This is the upper of two hinged shells that shield the rear of a network jack. 500,000 are needed a year.
- Measure x back from the port's face, h from the jack's mid-plane towards this shell, z from the centre (mm).
- It turns in 1.8 eyes in the body at x 14.9, h 8.9, |z| 5.5 to 7.2. The eyes are open at the front until its pins are in; their lips are then staked down.
- Shutting it drives a wire cap whose rounded ends finish at x 28.2, h 6.7, |z| 5 to 6.3. The cap resists with 80 N.
- It carries a 0.3 thick steel spring with two 1.3 holes at x 28.7, z ±3.4. The spring's barbs must pass out rearward to x 33.45 at h 0.9 to 2.85, |z| 6.95 to 7.25.
- The lower shell has a socket 1.1 deep past the mid-plane, x 31.35 to 32.7, |z| up to 5.4, its front flank leaning 28 degrees. Its two tabs, with eyes for the barbs, stand behind this shell from x 32.7, up to h 4, beyond |z| 5.4.
- Cut wire ends at x 22.5, |z| 6.9 need 0.6 clearance.
- Cable of 5.5 to 8 leaves rearward. The lower shell's bore ends 4.8 beyond the mid-plane.

The cap's 80 N splits over two hinge pins, and each sees about 91 MPa in bending at 1.65 mm thick. Die-cast zinc carries that and shields the wires; it is nickel plated.

Everything inside opens towards the mid-plane, including the notches for the barbs, so the casting draws straight across with no slides. Two ledges, 1.2 mm thick, stand on the side walls at x 28.35 and press the cap's ends, when shut, 2.2 mm from the hinge line, while fingers press about 16 mm behind it.

The spring sits on two 1.2 mm pegs that are staked into 1.9 mm heads, so no rivets are needed. The pegs are cast plain, because cast heads would lock in the mould, and the spring's 1.3 mm holes wouldn't pass over them. They stand 1.3 mm tall: 0.3 mm for the spring and 1.0 mm to fill the 0.4 mm high head (0.4 × 1.9² / 1.2²). The rear wall is 1.1 mm thick.

Two teeth with 28 degree flanks seat in the lower shell's socket. They end the closing travel and stop the shells rocking. The cradle's bore leaves 8.3 mm of height for an 8 mm cable, and a flange at its end matches the lower collar.

The model, in CadQuery:

```python
"""Hook wing, the upper of the two shells. Drawn upside down: y is -h, and y = 0 is the jack's mid-plane."""

from math import acos, atan2, cos, degrees, hypot, pi, radians, sin, tan
import cadquery as cq

DRAFT, CORE_DRAFT, SHUT_OFF = 0.6, 1.0, 2.5  # SHUT_OFF: the lean of edges along which the mould halves meet
EDGE_R, ROOT_R = 0.25, 0.4
HALF_W = 8.3
PIVOT_X, PIVOT_Y, EAR_R, EAR_ANGLE = 14.9, 8.9, 1.3, 27
PIN_D = 1.65
PIN_END_D = 1.45
PIN_Z = 5.7
WING_Y, WEB_Y, WEB_X, INNER_Z = 10.7, 9.85, 18.4, 7.45
SEAM, WING_X = 0.15, 16.35
PRESS_X, PRESS_R, LEDGE_T, LEDGE_Z = 28.35, 0.8, 1.2, 5.15  # the ledges that drive the cap home
WIRE_RELIEF = (1.1, 6.0, 7.63)  # grooves that keep the cut wire ends 0.6 from the zinc
HOOK_WING_END, WALL = 32.55, 1.1
TAB_X, TAB_Y, TAB_Z = 32.7, 4.0, 5.3
TAB_EYE = (0.5, 2.95, 6.1, 7.4)
TOOTH_Y, TOOTH_ANGLE, NOTCH_Z = 1.1, 28, (5.7, 7.4)
PEG_X, PEG_Z, PEG_D, PEG_STAKE = 28.7, 3.4, 1.2, 1.0  # PEG_STAKE: the length over the spring, which fills a staked head 1.9 wide and 0.4 high
CORNER_CUT = 0.9
GRIP_X, GRIP_PITCH, GRIP_L, GRIP_STEP, GRIP_W, GRIP_H = 21.7, 2.0, 5.2, 2.0, 0.5, 0.2
CRADLE_Y = -0.85
CABLE_R = 4.35
FLANGE_X = 38.2
COLLAR_END = 39.15
FLANGE_TIP_R = 0.6
COLLAR_R = 5.25
CRADLE_EDGE, CRADLE_FLANGE = 0.6, (5.8, 6.5)
SPRING_T = 0.3
PLAY = 0.1
WIRE_X = 22.5


def lean(length, angle=DRAFT):
    return length * tan(radians(angle))


def prism(z0, z1, outline):
    """An outline of corners (x, y, radius), extruded from z0 to z1."""
    body = (
        cq.Workplane("XY", origin=(0, 0, z0))
        .polyline([(x, y) for x, y, *_ in outline])
        .close()
        .extrude(z1 - z0)
    )
    for x, y, *r in outline:
        if r:
            body = body.edges(cq.selectors.NearestToPointSelector((x, y, (z0 + z1) / 2))).fillet(r[0])
    return body


def block(y, depth, x0, x1, z0, z1, draft=0):
    """A rectangle at y, extruded toward -y and narrowing by the draft."""
    return (
        cq.Workplane("XZ", origin=((x0 + x1) / 2, y, (z0 + z1) / 2))
        .rect(x1 - x0, z1 - z0)
        .extrude(depth, taper=draft)
    )


def wing_front():
    """The side wall's outline from the seam round the ear to the web."""
    slope, front = radians(EAR_ANGLE), PIVOT_X - EAR_R
    ear_y = EAR_R / cos(slope) - PIVOT_Y
    elbow = ear_y + (WING_X - PIVOT_X) * tan(slope)
    return [
        (WING_X + lean(-elbow, SHUT_OFF), -SEAM, 0.5),
        (WING_X, elbow, 0.2),
        (front, ear_y - EAR_R * tan(slope), EAR_R - 0.1),
        (front, 0.15 - PIVOT_Y - EAR_R, EAR_R - 0.1),
        (WEB_X - 0.5, -WING_Y, 5),
    ]


def wing_blank(rear, room_end):
    """What both wings share: a channel with ears, pivot pins and three grip ribs."""
    foot_z = HALF_W - lean(WING_Y + TAB_Y)
    sides = (
        cq.Workplane("YZ")
        .polyline([(-WING_Y, foot_z), (TAB_Y, HALF_W), (TAB_Y, -HALF_W), (-WING_Y, -foot_z)])
        .close()
        .extrude(COLLAR_END)
    )
    wing = prism(-HALF_W, HALF_W, wing_front() + rear).intersect(sides)
    wing = wing.faces("<Z or >Z").edges().fillet(EDGE_R)

    room = block(0, WEB_Y, 0, room_end, -INNER_Z, INNER_Z, CORE_DRAFT).edges("not #Y").fillet(0.6)
    wing = wing.cut(room.faces("<Y").edges().fillet(ROOT_R))
    half, depth, z = WIRE_RELIEF
    wing = wing.cut(block(0, depth, WIRE_X - half, WIRE_X + half, -z, z, CORE_DRAFT))
    ear_z = INNER_Z - lean(WEB_Y - 2 * ROOT_R, CORE_DRAFT)
    ear_gap = block(2 * ROOT_R - WEB_Y, WING_Y - WEB_Y + 2 * ROOT_R, 0, WEB_X, -ear_z, ear_z)
    wing = wing.cut(ear_gap.edges("|Y").fillet(0.25))

    # Pivot pins, tapered so that they bear next to the ears. No bar joins them: the lower wing, which shares this shape, goes on over the jack's panel latch
    for side in (1, -1):
        pin = cq.Solid.makeCone(
            PIN_END_D / 2,
            PIN_D / 2,
            INNER_Z - PIN_Z,
            cq.Vector(PIVOT_X, -PIVOT_Y, side * PIN_Z),
            cq.Vector(0, 0, side),
        )
        wing = wing.union(cq.Workplane(obj=pin))

    for k in range(3):
        x, z = GRIP_X + k * GRIP_PITCH, (GRIP_L + k * GRIP_STEP) / 2
        rib = block(-WING_Y, GRIP_H, x - GRIP_W / 2, x + GRIP_W / 2, -z, z, 20)
        wing = wing.union(rib.edges("not #Y").fillet(0.15))
    return wing


def round_half(x0, x1, y, radius, edge):
    """The part of a circle about the cable that lies beyond y = -edge."""
    z = (radius**2 - (y + edge) ** 2) ** 0.5
    return (
        cq.Workplane("YZ", origin=(x0, 0, 0))
        .moveTo(-edge, z)
        .threePointArc((y - radius, 0), (-edge, -z))
        .close()
        .extrude(x1 - x0)
    )


def shell_half(x0, x1, y, half_y, half_z, edge, r):
    """The part of an oval about the cable that lies beyond y = -edge, its two corners rounded."""
    # t: where on the oval the corner's arc runs out
    t = pi / 2
    for _ in range(40):
        h = hypot(half_z * cos(t), half_y * sin(t))
        t = acos(-(y + edge + r) / (half_y - r * half_z / h))
    tip_y, tip_z = y + half_y * cos(t), half_z * sin(t)
    turn = atan2(half_y * sin(t), half_z * cos(t))
    arc_y, arc_z = -edge - r, tip_z - r * sin(turn)
    mid_y, mid_z = arc_y + r * cos(turn / 2), arc_z + r * sin(turn / 2)
    return (
        cq.Workplane("YZ", origin=(x0, 0, 0))
        .moveTo(-edge, arc_z)
        .threePointArc((mid_y, mid_z), (tip_y, tip_z))
        .ellipseArc(half_y, half_z, degrees(t), 360 - degrees(t))
        .threePointArc((mid_y, -mid_z), (-edge, -arc_z))
        .close()
        .extrude(x1 - x0)
        .faces("<X or >X")
        .edges()
        .fillet(0.15)
    )


def cable_bore(y, r=CABLE_R):
    """The cable's way out, open toward the other wing."""
    return (
        cq.Workplane("YZ", origin=(PRESS_X - 1, 0, 0))
        .moveTo(y + r, -r)
        .lineTo(y, -r)
        .threePointArc((y - r, 0), (y, r))
        .lineTo(y + r, r)
        .close()
        .extrude(COLLAR_END - PRESS_X + 1)
    )


def pegs(height, d):
    """Two round studs that stand on the hook wing's web."""
    return (
        cq.Workplane("XZ", origin=(0, -WEB_Y, 0))
        .pushPoints([(PEG_X, PEG_Z), (PEG_X, -PEG_Z)])
        .circle(d / 2)
        .extrude(-height)
    )


def barb_notch():
    """A barb's way through the hook wing's rear wall, to the eye in the lower wing's tab."""
    return block(0, TAB_EYE[1] + 2 * PLAY, HOOK_WING_END - 2 * WALL, TAB_X, *NOTCH_Z, CORE_DRAFT)


corner, inside = HOOK_WING_END - CORNER_CUT, HOOK_WING_END - WALL
rear = [(HOOK_WING_END - 0.25, -WING_Y, 1.3), (HOOK_WING_END, -SEAM - CORNER_CUT, 0.4), (corner, -SEAM, 0.4)]
wing = wing_blank(rear, inside)

# Two ledges on the side walls press the cap
g = lean(WEB_Y, CORE_DRAFT)
ledge = prism(0, INNER_Z + ROOT_R, [
    (PRESS_X - g, -WEB_Y),
    (PRESS_X + LEDGE_T + g, -WEB_Y),
    (PRESS_X + LEDGE_T, -SEAM),
    (PRESS_X, -SEAM, PRESS_R / 2),
])
ledge_room = (
    cq.Workplane("ZX", origin=(COLLAR_END / 2, -WEB_Y, (LEDGE_Z + HALF_W) / 2))
    .rect(HALF_W - LEDGE_Z, COLLAR_END)
    .extrude(WEB_Y - SEAM, taper=DRAFT)
)
ledge = ledge.intersect(ledge_room)
wing = wing.union(ledge).union(ledge.mirror("XY"))

# Two teeth stop in the other wing's sockets, and keep the pair from rocking off the catch
tooth = [
    (inside, -2 * CORNER_CUT),
    (inside, -SEAM),
    (inside + lean(TOOTH_Y + SEAM, TOOTH_ANGLE), TOOTH_Y),
    (HOOK_WING_END, TOOTH_Y),
    (HOOK_WING_END, -2 * CORNER_CUT),
]
wing = wing.union(prism(-TAB_Z, TAB_Z, tooth))

# Cradle for the cable, with its flange
wing = wing.union(round_half(corner, FLANGE_X, -CRADLE_Y, COLLAR_R, CRADLE_EDGE))
wing = wing.union(shell_half(FLANGE_X, COLLAR_END, -CRADLE_Y, *CRADLE_FLANGE, CRADLE_EDGE, FLANGE_TIP_R))
wing = wing.cut(cable_bore(-CRADLE_Y))

# Notches for the wing spring's barbs, and the two pegs, cast plain, that are staked over it
wing = wing.cut(barb_notch()).cut(barb_notch().mirror("XY"))
wing = wing.union(pegs(SPRING_T + PEG_STAKE, PEG_D))

result = wing
```
